This housing turns on a robot's elbow axis (y; forearm toward −x, z up, all in mm) and carries the forearm; it is greased inside, splashed outside, and 400 are needed a year. A reducer meets it at y −80 with a 284 spigot and eighteen M10s on a 304 circle from 10°, and passes 12.25 kN m; its motor sits at y −10 (114.3 spigot, four M12s on 200). The forearm bolts on at x −173 round z 195 (160 spigot, sixteen M10s on 222, 8 mm pin at 326.25°), three motors at x −55 and y/z 0/195, 105/195 and 0/300 (95 spigot, four M8s on 115) carry two 74 mm pinions for 144 mm wheels between x −143 and −99, buffers of 60 by 40 strike with 89 kN at radius 205, y −107, at 181° and 87° from +x, and a harness plate needs two M8s on top and, for its stay, an M6 in the near side at x −160, z 345.

Everything here is carried by the joints below, so I choose aluminium A356, treated to T6, at little more than a third of iron's density. One sand casting holds reducer, gear case and motors, and all its seats are bored on one gantry.

The gear case stands above the joint's barrel, so the neck between them takes the whole 12.25 kN m. I make it a saddle on the barrel with a deep rib on the near side. I estimate 56 MPa in the rib and 72 in the worst corner, still to be tested.

The rib's end serves as one buffer lug. The other stands on a plinth, with a buttress up to the gear case. A crushing buffer puts an estimated 155 MPa into a lug's root, which is why both are so broad.

Aluminium needs long threads: those for the reducer's M10 are at least 24 mm deep. At 40 kN each their friction holds 18 × 40 × 0.15 × 0.152 = 16.4 kN m. The three wrist motors share one plane, so one set-up faces them all.

CAD program (build123d, mm):

```python
"""Elbow housing."""

import functools
import math
from collections import namedtuple
from build123d import *

FOREARM_HIGH = 195
CENTRE = (0, 0)
RUN_ON, POINT, JIG_POINT = 2, 140, 118  # pitches drilled past a thread; drill point angles
DRAFT, STOCK, DRAFTED_STOCK = 1.5, 3, 5  # of patterns and core boxes; machining stock, and where it is thickest on a face that has draft
EDGE = 1  # a rim that is faced and lies open to the hand has a cast chamfer, of which this much is left
Bore = namedtuple("Bore", "name side at d floor top cored lead keep", defaults=(0, 0, 0))  # cored: already open; keep: a spigot left standing
Holes = namedtuple("Holes", "name side at d top depth tap ream point frame", defaults=(False, False, POINT, Location()))  # tap: False, or the pitch; frame: of a slanted hole
Motor = namedtuple("Motor", "square spigot circle bolt flange body long cap shaft reach key plug plug_at lead fins", defaults=[()])
Reducer = namedtuple("Reducer", "long ring lip lip_deep bearing sun pins case")
PITCH = {3: 0.5, 4: 0.7, 5: 0.8, 6: 1, 8: 1.25, 10: 1.5, 12: 1.75, 16: 2, 20: 2.5, 24: 3}
LOOSE = 0.1
DOWEL_D = 8
DOWEL_LONG = 20
DOWEL_PRESS = 0.03
O_RINGS = {"J1 case seal": (384, 2), "J1 carrier seal": (280, 2.5), "Main case seal": (284, 2), "Carrier seal": (84, 3), "Wrist case seal": (160, 2), "J6 case seal": (120, 2), "Main motor seal": (114, 1.5), "Wrist motor seal": (95, 1.5)}
GROOVE_WIDE, GROOVE_SUNK = 1.35, 0.75  # in cords
BUFFER = (60, 40, 36)
OVERRUN = 1
J3_FOLD = 78
J3_RAISE = 150


def ring(radius, angles, about=CENTRE):
    return [(about[0] + radius * math.cos(math.radians(a)), about[1] + radius * math.sin(math.radians(a))) for a in angles]


def evenly(count, first=0):
    return [first + 360 * k / count for k in range(count)]


def tapped(name, side, at, size, top, depth):
    return Holes(name, side, at, size, top, depth, PITCH[size])


def dowels(side, at, top, depth=DOWEL_LONG / 2 + 1, d=DOWEL_D):
    return Holes("dowels", side, at, d, top, depth, ream=True)


def dowel_seats(side, at, top, depth=DOWEL_LONG / 2 + 1, d=DOWEL_D):
    return dowels(side, at, top, depth, d - DOWEL_PRESS)


def radial(angle, about=CENTRE):
    """A frame on an axis along y, whose x points outward at this angle from +x toward +z."""
    return Pos(about[0], 0, about[1]) * Rot(0, -angle, 0)


def zero_hole(side, at, top, frame=Location()):
    """Each joint has one of these on either link. A gauge with two pins enters both only at the joint's zero"""
    return Holes("zeroing hole", side, [at], 6, top, 7, ream=True, point=JIG_POINT, frame=frame)


def port(side, at, top, long, fitting="Grease plug", way=8):
    """M10 x 1 for a plug or nipple, and the way from it to the grease."""
    return [Holes(fitting, side, [at], 10, top, 10, 1), Holes("grease way", side, [at], way, top, long)]


def recess(seal, side, at, top, cored, wide=1):
    """Room for an O-ring, so many cords wide, which the flange squeezes by a quarter."""
    bore, cord = O_RINGS[seal]
    return Bore(seal, side, at, bore + 2 * wide * cord, top - int(side[0] + "1") * GROOVE_SUNK * cord, top, cored)


def sealed_seat(name, side, at, d, floor, top, cored, seal):
    """A spigot's seat, with an O-ring that fills four fifths of its mouth."""
    mouth = recess(seal, side, at, top, cored, GROOVE_WIDE)
    return [mouth, Bore(name, side, at, d, floor, mouth.floor, cored, 0.5)]


def around(points, about):
    return [(about[0] + a, about[1] + b, *radius) for a, b, *radius in points]


BIG = Motor(square=176, spigot=114.3, circle=200, bolt=12, flange=18, body=240, long=270, cap=124, shaft=35, reach=65, key=(10, 8, 45), plug=58, plug_at=(24, 0), lead=21, fins=(-32, -20, 20, 32))
SMALL = Motor(square=100, spigot=95, circle=115, bolt=8, flange=12, body=170, long=205, cap=88, shaft=22, reach=45, key=(6, 6, 28), plug=40, plug_at=(17, 0), lead=13)
MAIN_UNIT = Reducer(110, 130, 121, 20, 15, 16, 40, [(142, 8), (142, 71), (162.5, 71), (162.5, 85), (142, 85), (142, 97), (134.5, 97), (134.5, 110)])
MAIN_MOTOR_OFF = 45
MAIN_CASE_BOLTS = ring(152, evenly(18, 10))
J3_FACE = -165
FOLD_LUG, RAISE_LUG, ELBOW_LUG_FACE = 181, 87, -127  # angles about the elbow
J3_HORN = (FOLD_LUG + J3_FOLD + OVERRUN, RAISE_LUG + 360 - J3_RAISE - OVERRUN)
J3_HORN_R = 205
J3_HORN_END = -87
J3_FLANGE, J3_MOTOR_FACE = J3_FACE + 85, J3_FACE + MAIN_UNIT.long + MAIN_MOTOR_OFF
CASE_FRONT, CASE_BACK, LOBE_HALF, ELBOW_PARTING = -173, -55, 56, -53
WRIST_MODULE, WRIST_WHEEL, WRIST_PINION = 2, 70, 35
MOTOR_OFF = WRIST_MODULE * (WRIST_WHEEL + WRIST_PINION) / 2
J4_MOTOR, J5_MOTOR, J6_MOTOR = (MOTOR_OFF, FOREARM_HIGH), (0, FOREARM_HIGH + MOTOR_OFF), (0, FOREARM_HIGH)
WRIST_MOTOR_BOLTS = [p for m in (J4_MOTOR, J5_MOTOR, J6_MOTOR) for p in ring(SMALL.circle / 2, evenly(4, 45), m)]
FOREARM_BOLTS = ring(111, evenly(16))
FOREARM_DOWEL = ring(111, [326.25])
GUARD_FRONT, GUARD_NEAR, GUARD_FAR = -246, -58, 36
LOBE_NEAR, LOBE_TOP = -58, Pos(0, ELBOW_PARTING, J5_MOTOR[1] + LOBE_HALF + 2) * Rot(-DRAFT, 0, 0)  # the top of the J5 lobe has the pattern's draft
ELBOW_PLATE_SCREWS = [(-145, 18), (-145, 80)]
STAY_SCREW = (-160, 345)
ELBOW_NIPPLE = ((-148, 259), -112)
J3_NIPPLE = ((-84, ELBOW_PARTING), -176)
TOP_CASE_BOLT = max(MAIN_CASE_BOLTS, key=lambda p: p[1])  # its hole comes out beside the J6 motor
ELBOW_TOOLING = [(130, 128), (195, 110), (195, 50), (255, 70)]
ELBOW_JIG = [
    Holes("tooling holes", "-Y", ELBOW_TOOLING, 6.6, -74, 22),
    tapped("accessory holes", "-X", [(y, z) for y in (-14, 18) for z in (-5, -32)] + [(-44, 34), (-10, 34)], 8, GUARD_FRONT - 3, 12),
    Holes("plate screws", "+Z", ELBOW_PLATE_SCREWS, 8, 0, 13, PITCH[8], point=JIG_POINT, frame=LOBE_TOP),
    tapped("stay screw", "-Y", [STAY_SCREW], 6, LOBE_NEAR, 11),
    *port("-Y", *ELBOW_NIPPLE, 76, "Grease nipple"),
    *port("-Z", *J3_NIPPLE, 72, "Grease nipple"),
    zero_hole("+X", (-64, 0), 169, radial(sum(J3_HORN) / 2)),
]
ELBOW_CUTS = [
    Bore("reducer face", "-Y", [CENTRE], 340, J3_FLANGE, J3_FLANGE - STOCK, 274),
    *sealed_seat("reducer seat", "-Y", [CENTRE], 284 + LOOSE, J3_FLANGE + 14, J3_FLANGE, 274, "Main case seal"),
    tapped("J3 case bolts", "-Y", [p for p in MAIN_CASE_BOLTS if p != TOP_CASE_BOLT], 10, J3_FLANGE, 24),
    tapped("J3 case bolt, through", "-Y", [TOP_CASE_BOLT], 10, J3_FLANGE, 32),
    Bore("J3 motor face", "+Y", [CENTRE], 236, J3_MOTOR_FACE, J3_MOTOR_FACE + STOCK, 106),
    *sealed_seat("J3 motor seat", "+Y", [CENTRE], BIG.spigot + 0.03, J3_MOTOR_FACE - 6, J3_MOTOR_FACE, 106, "Main motor seal"),
    *port("+Y", (0, -100), J3_MOTOR_FACE, 36),
    *port("+Y", (-110, FOREARM_HIGH), MOTOR_OFF + LOBE_HALF, 18),
    tapped("J3 motor bolts", "+Y", ring(BIG.circle / 2, evenly(4, 45)), 12, J3_MOTOR_FACE, 21),
    Bore("forearm face", "-X", [J6_MOTOR], 258, CASE_FRONT, CASE_FRONT - DRAFTED_STOCK - 2, 156),
    *sealed_seat("forearm seat", "-X", [J6_MOTOR], 160.04, CASE_FRONT + 10, CASE_FRONT, 155, "Wrist case seal"),
    tapped("forearm bolts", "-X", around(FOREARM_BOLTS, J6_MOTOR), 10, CASE_FRONT, 34),  # three open into the gear case, at 0 degrees and 22.5 to either side, and their bolts are set in sealant
    dowel_seats("-X", around(FOREARM_DOWEL, J6_MOTOR), CASE_FRONT),
    Bore("motor faces", "+X", [J4_MOTOR, J5_MOTOR, J6_MOTOR], 104, CASE_BACK, CASE_BACK + STOCK, 86),
    Bore("motor pads", "+X", WRIST_MOTOR_BOLTS, 20, CASE_BACK, CASE_BACK + STOCK),
    *sealed_seat("motor seats", "+X", [J4_MOTOR, J5_MOTOR, J6_MOTOR], SMALL.spigot + 0.03, CASE_BACK - 6, CASE_BACK, 86, "Wrist motor seal"),
    tapped("motor bolts", "+X", WRIST_MOTOR_BOLTS, 8, CASE_BACK, 16),
]
WAYS = {"+X": (1, 0, 0), "-X": (-1, 0, 0), "+Y": (0, 1, 0), "-Y": (0, -1, 0), "+Z": (0, 0, 1), "-Z": (0, 0, -1)}


def point(side, at, level):
    xyz = list(at)
    xyz.insert("XYZ".index(side[1]), level)
    return tuple(xyz)


def put(side, at, level, spin=0):
    """A place whose z points to that side."""
    return Plane(point(side, at, level), x_dir=(0, 1, 0) if side[1] == "X" else (1, 0, 0), z_dir=WAYS[side]).location * Rot(0, 0, spin)


def chamfered(corners):
    """The corners of a turned profile, with their chamfers drawn out."""
    out = []
    for before, (r, z, *size), after in zip(corners[-1:] + corners, corners, corners[1:] + corners):
        out += [(r + size[0] * (p[0] - r) / math.dist(p[:2], (r, z)), z + size[0] * (p[1] - z) / math.dist(p[:2], (r, z))) for p in (before, after)] if size else [(r, z)]
    return out


def outline(corners, plane=Plane.XY):
    """A polygon; a third number rounds that corner."""
    with BuildSketch(plane) as sketch:
        with BuildLine():
            Polyline(*[c[:2] for c in corners], close=True)
        make_face()
        for x, y, radius in (c for c in corners if len(c) > 2):
            fillet(sketch.vertices().sort_by_distance((x, y, 0))[0], radius)
    return sketch.sketch


def section(profile):
    return outline(chamfered(profile), Plane.XZ)


def barrel(corners, side="+Z", at=CENTRE):
    """A body of revolution from (radius, level, corner radius); its seam lies where nothing joins it."""
    with BuildPart() as part:
        revolve(outline(corners, Plane.XZ), Axis.Z)
    return put(side, at, 0, 97) * part.part


def faced_rim(radius, face, stock):
    """Two corners of a cast profile, from the flank to the end that has this stock on it: the chamfer that outlasts the facing."""
    return [(radius, face - math.copysign(EDGE, stock)), (radius - EDGE - abs(stock), face + stock)]


def post(d, side, at, low, high, edge=0):
    return barrel([(0, low), (d / 2, low, edge), (d / 2, high, edge), (0, high)] if edge else [(0, low), (d / 2, low), (d / 2, high), (0, high)], "+" + side[-1], at)


def slab(corners, axis, low, high, edge=0, widest=None):
    """An outline in the other two axes, from low to high along this one, with rounded rims. widest: the level from which it narrows by the draft."""
    start = low if widest is None else widest
    plane = {"X": Plane.YZ.offset(start), "Y": Plane.XZ.offset(-start), "Z": Plane.XY.offset(start)}[axis]
    with BuildPart() as part:
        for end in sorted({low, high} - {start}):
            face = outline(corners, plane).face()
            along = Vector(WAYS["+" + axis]) * math.copysign(1, end - start)
            extrude(face if face.normal_at().dot(along) > 0 else -face, abs(end - start), taper=0 if widest is None else DRAFT)
        if edge:
            ends = part.faces().sort_by(getattr(Axis, axis))
            fillet([e for end, level in ((ends[0], low), (ends[-1], high)) if level != widest for e in end.edges()], edge)
    return part.part


def oblong(a0, a1, b0, b1, radius):
    return [(a, b, radius) if radius else (a, b) for a, b in ((a0, b0), (a1, b0), (a1, b1), (a0, b1))]


def cutter(cut):
    """What one tool takes away, about z from the feature's top."""
    r = cut.d / 2
    if isinstance(cut, Bore):
        deep = abs(cut.top - cut.floor)
        inner = [(cut.keep / 2 - 0.02, 1), (cut.keep / 2 - 0.02, -deep)] if cut.keep else [(0, 1), (0, -deep)]
        profile = inner + [(r, -deep)] + ([(r, -cut.lead), (r + cut.lead, 0), (r + cut.lead, 1)] if cut.lead else [(r, 1)])
    else:
        core, deep = (r - cut.tap / 2, cut.depth + RUN_ON * cut.tap) if cut.tap else (r, cut.depth)
        profile = [(0, 0.5), (0, -deep - core / math.tan(math.radians(cut.point / 2))), (core, -deep)] + ([(core, -cut.depth), (r, -cut.depth)] if cut.tap else []) + [(r, 0.5)]
    with BuildPart() as part:
        revolve(section(profile), Axis.Z)
    return part.part


def machine(cuts):
    """Takes the listed bores and holes out of the part that is being built."""
    for kind in (Bore, Holes):
        if tools := [getattr(cut, "frame", Location()) * put(cut.side, at, cut.top, 13) * tool for cut in cuts if isinstance(cut, kind) for tool in [cutter(cut)] for at in cut.at]:
            add(tools, mode=Mode.SUBTRACT)


def elbow_wedge(corners, low, high, edge=0):
    return slab(corners, "Y", low, high, edge, min(max(ELBOW_PARTING, low), high))


def stop_lug(angle, way, back):
    """A lug on the elbow's near side, with its face at this angle; back: the rest of its section, from the face's root."""
    inner, outer = J3_HORN_R - BUFFER[0] / 2, J3_HORN_R + BUFFER[0] / 2
    corners = [(ELBOW_LUG_FACE, 0, 2), *back]
    corners = [(y, way * (z + (J3_HORN_END - y) * math.tan(math.radians(DRAFT)) * (z == 0)), *radius) for y, z, *radius in corners]
    return radial(angle) * (slab(corners, "X", inner - 40, outer + 5) & elbow_wedge(oblong(inner - 35, outer + 2, -120, 120, 0), -130, -40))


@functools.cache
def elbow_skin():
    """Parted across the joint's axis, on the far face of its tail."""
    front, back, top, side = CASE_FRONT - DRAFTED_STOCK - 2, CASE_BACK - 1, LOBE_TOP.position.Z, MOTOR_OFF + LOBE_HALF
    lean = math.tan(math.radians(DRAFT))
    with BuildPart() as case:
        # gear case with a lobe for each of the two outer motors
        add(barrel([(0, front - 1), *faced_rim(126, CASE_FRONT, front - 1 - CASE_FRONT)[::-1], (126, -148, 6), (121, -143), (120, -130, 15), (96, -104, 20), (92, back), (0, back)], "+X", J6_MOTOR))
        lobes = [(LOBE_NEAR, 150), (LOBE_NEAR, top - 5 * lean, 4), (ELBOW_PARTING, top), (LOBE_HALF, top - (LOBE_HALF - ELBOW_PARTING) * lean, 16), (LOBE_HALF + 6, FOREARM_HIGH + LOBE_HALF + 6, 40),
                 (side, FOREARM_HIGH + LOBE_HALF, 16), (side, FOREARM_HIGH - LOBE_HALF, 16), (ELBOW_PARTING, FOREARM_HIGH - LOBE_HALF - 6)]
        add(slab(lobes, "X", front - 1, back))
        add(elbow_wedge(oblong(front, 0, 0, 400, 0), -130, 170), mode=Mode.INTERSECT)
        add([barrel([(0, back - 1), (d / 2 + 0.5, back - 1), (d / 2, CASE_BACK + STOCK), (0, CASE_BACK + STOCK)], "+X", p) for d, places in ((101, (J4_MOTOR, J5_MOTOR, J6_MOTOR)), (17, WRIST_MOTOR_BOLTS)) for p in places])
    reducer_room = barrel([(0, -130), (173, -130), (171, J3_FLANGE - STOCK), (0, J3_FLANGE - STOCK)], "+Y")
    motor_room = barrel([(0, -20), (120, -20), (122, 40, 20), (140, 68, 20), (144, 170), (0, 170)], "+Y")
    with BuildPart() as elbow:
        # barrel of the joint with room for the J6 motor, guard block ahead of it, and the tail
        add(barrel([(0, J3_FLANGE - STOCK), *faced_rim(168, J3_FLANGE, -STOCK)[::-1], (170, ELBOW_PARTING), (169.5, -46, 4), (155, -45, 3), (152, -34, 10), (114, -24, 6),
                    *faced_rim(112.5, J3_MOTOR_FACE, STOCK), (0, J3_MOTOR_FACE + STOCK)], "+Y"))
        add(slab([(ELBOW_PARTING, 143.5, 6), (10, 141.5), (10, 200), (ELBOW_PARTING, 200)], "X", -100, 100), mode=Mode.SUBTRACT)
        add(elbow_wedge([(GUARD_FRONT - 1, 51, 8), (GUARD_FRONT - 1, -151, 10), (-78, -171, 10), (-98, -100), (-118, -40), (-118, 60), (-170, 60)], GUARD_NEAR, GUARD_FAR, 4))
        add(barrel([(0, -74), (172, -74), (176, -63, 12), (194, GUARD_NEAR + 1), (0, GUARD_NEAR + 1)], "+Y") & elbow_wedge([(-240, 50), (-240, -146), (-84, -164), (-84, 50)], -90, -40))
        add([slab(oblong(y0, y1, z0, z1, 4), "X", GUARD_FRONT - 3, GUARD_FRONT + 6, widest=GUARD_FRONT + 6) for y0, y1, z0, z1 in ((-26, 29, -44, 7), (-50, 2, 22, 42))])
        add(elbow_wedge([(-20, 100), (-20, 172), (40, 168, 60), (322, 92, 26), (330, 36, 26), (190, 26, 40), (150, -50)], -74, ELBOW_PARTING, 3))
        add(case.part - motor_room - reducer_room)
        # The neck: a saddle on the barrel, a block under the gear case, and a deep rib on its near side, whose end is the lug for the raised forearm.
        # The drive's peak torque stresses the rib to 56 MPa and the worst corner to 72; the rated load at rest gives 0.4 of that. A buffer that gives way puts 155 into the root of its lug
        add(elbow_wedge([(-166, 40), (-166, 143), (10, 143, 60), (104, 98, 20), (60, 70), (-60, 60)], -70, -13, 6))
        add(elbow_wedge([(front, 20), (front, 170), (back - 1, 170), (back - 1, 143), (0, 143), (0, 60), (-100, -30), (-160, -30)], J3_FLANGE + 2, 150) & slab([(-90, -40), (GUARD_FAR - 1, -40), (GUARD_FAR + 8, 50, 80), (side - 12, 146), (side - 12, 170), (-90, 170)], "X", front - 1, 1)
            & slab([(front - 1, -90), (-4, -90), (-4, -24), (-46, -14, 30), (back - 10, 150), (front - 1, 150)], "Z", -50, 170) - motor_room)
        add(elbow_wedge([(-140, 60), (-140, 312), (-57, 312), (-46, 274, 60), (30, 241, 10), (64, 160, 50), (104, 147), (100, 60)], -100, ELBOW_PARTING)
            & slab([(-50, 50), (-98, 50), (-98, 244, 60), (-56, 310), (-50, 310)], "X", -150, 140) - reducer_room - radial(RAISE_LUG) * slab([(-130, 1), (J3_FLANGE + 1, 1), (J3_FLANGE + 1, -200), (-130, -200)], "X", 0, 320))
        add(stop_lug(RAISE_LUG, 1, [(J3_FLANGE + 1, 0, 7), (J3_FLANGE + 1, -10), (-60, -10), (-60, 100), (-94, 100), (-112, 48, 60), (ELBOW_LUG_FACE, 22, 16)]) - reducer_room)
        # lug for the folded forearm, on a plinth and with a buttress up to the gear case
        add(stop_lug(FOLD_LUG, -1, [(J3_FLANGE + 1, 0, 7), (J3_FLANGE + 1, -16, 12), (GUARD_NEAR + 1, -46), (-50, -46), (-50, 66), (-104, 64, 30), (ELBOW_LUG_FACE, 38, 12)]) - reducer_room)
        add(elbow_wedge(oblong(front, -130, 20, 170, 0), -130, ELBOW_PARTING) & slab([(-50, 30), (-120, 30), (-114, 80, 40), (-100, 165), (-50, 165)], "X", front - 1, -120) - reducer_room)
        add(barrel([(0, ELBOW_NIPPLE[1]), (12, ELBOW_NIPPLE[1], 1), (14, -80), (0, -80)], "+Y", ELBOW_NIPPLE[0]))
        add(post(22, "Z", J3_NIPPLE[0], J3_NIPPLE[1], -140, 1))
        # pockets in the guard and the neck, and the tail's eye
        add(slab([(-226, 32, 12), (-226, -136, 10), (-114, -149, 6), (-156, -50, 80), (-156, -8, 10), (-182, -8, 8), (-182, 32, 12)], "Y", -44, 50, 6, 50), mode=Mode.SUBTRACT)
        add(slab([(-166, 14, 16), (-132, 14, 14), (-118, 73, 12), (-166, 73, 12)], "Y", -42, 90, 8, 90), mode=Mode.SUBTRACT)
        add(barrel([(0, -80), (18, -80), (17, -50), (0, -50)], "+Y", (297, 62)), mode=Mode.SUBTRACT)
    return elbow.part


@functools.cache
def elbow_rooms():
    """Cores for the reducer, the wheels, the two pinions and the middle motor's shaft"""
    return (barrel([(0, -108), (134, -108), (139, J3_FLANGE - STOCK), (137.5, -53, 2), (122, -53, 2), (120, -44, 4), (54, -44, 3), (52.5, 0), (50, 20), (0, 20)], "+Y"),
            barrel([(0, -190), (78.5, -190), (76, -90, 10), (0, -90)], "+X", J6_MOTOR),
            *(barrel([(0, end), (41.5, end, 6), (44, -45), (0, -45)], "+X", m) for m, end in ((J4_MOTOR, -148), (J5_MOTOR, -124), (J6_MOTOR, -100))))


@functools.cache
def elbow_casting():
    with BuildPart() as casting:
        add(elbow_skin())
        add(elbow_rooms(), mode=Mode.SUBTRACT)
    return casting.part


with BuildPart() as elbow:
    add(elbow_casting())
    machine(ELBOW_JIG + ELBOW_CUTS)

result = elbow.part
```
